- Houses one battery cartridge in a sealed instrument case, and keeps water and leaking cells away from the electronics. Datum: the case's front face, measured inward along the port's axis.
- Case: ASA, front wall 3 mm, port 43.6 mm. The part goes in from inside and stays. A second port lies 62 mm away.
- Cartridge: 36 mm across, lying from 13 to 119 mm.
- Screw cap: M38 x 1.5 thread from 6.8 to 13 mm. In front of it an O-ring, 1.5 mm cord on a 38.2 mm root, centred at 2.35 mm, must be squeezed by about a fifth.
- Rear bulkhead: bore 41.7 mm from 110.8 to 119.8 mm, with a lead-in. It is pushed on blind, and must seal with a 38 x 1.5 O-ring.
- Opened daily with wet hands. 600 a year.

Two seals 113 mm apart must share one axis, so this is a turned tube. ASA lets it be solvent-bonded to the case: a 43.5 mm spigot fills the 3 mm wall, and a 45.4 mm shoulder backs it from inside.

In front, the cap's ring runs in a 40.5 mm bore, 5 mm deep with an eased mouth. That leaves 1.15 mm for the 1.5 mm cord, 22% squeeze once the ring is stretched into its groove. The M38 thread behind is smaller than this bore, so the ring never drags over it.

A 36.4 mm bore guides the cartridge to the end, at 119 mm, which is 0.8 mm short of the bulkhead pocket's floor.

The tail is 41.5 mm outside. Its groove, from 114.4 to 116.5 mm, has a 39.4 mm root: again 1.15 mm for the cord, with 1.5 mm of wall left under it. The tail's end is chamfered 1 mm to find the bulkhead.

The model, in FreeCAD:

```python
"""Port sleeve. A battery tube, bonded into the case from inside: seal bore and thread for the cap in front, and behind a groove for the ring that seals it in the rear bulkhead"""

import FreeCAD as App
import Part
from FreeCAD import Vector

case_wall = 3
port_thread = 38
port_seal_d = 40.5
port_seal_l = 5
port_d, sleeve_d, sleeve_l, sleeve_tail_d, port_thread_l, port_guide = 43.6, 45.4, 17, 41.5, 16, 36.4
battery_cap_l = 13
gland_h = 1.15
gland_w = 2.1
gland_play = 0.2
gland_lead = (0.4, 1.1)
tail_lip = 2.5
tail_gland_d = sleeve_tail_d + gland_play - 2 * gland_h
holder_l = 106
port_l = battery_cap_l + holder_l
tail_gland_z = port_l - tail_lip - gland_w


def profile(points):
    """Half the section of a round piece, as radius and height."""
    corners = [Vector(x, 0, z) for x, z in points]
    return Part.Face(Part.makePolygon(corners + corners[:1]))


port_spigot_d, port_spigot_lead = port_d - 0.1, 0.4

seal, spigot, r, tail, thread, guide = port_seal_d / 2, port_spigot_d / 2, sleeve_d / 2, sleeve_tail_d / 2, port_thread / 2, port_guide / 2
root, (ease, run) = tail_gland_d / 2, gland_lead
sleeve = profile([(seal + ease, 0), (spigot - port_spigot_lead, 0), (spigot, port_spigot_lead), (spigot, case_wall), (r, case_wall), (r, sleeve_l), (tail, sleeve_l + r - tail),
                  (tail, tail_gland_z), (root, tail_gland_z), (root, tail_gland_z + gland_w), (tail, tail_gland_z + gland_w), (tail, port_l - 1), (tail - 1, port_l),
                  (guide, port_l), (guide, port_thread_l), (thread, port_thread_l), (thread, port_seal_l), (seal, port_seal_l), (seal, run)]).revolve(Vector(0, 0, 0), Vector(0, 0, 1), 360)

result = sleeve
Part.show(result)
```
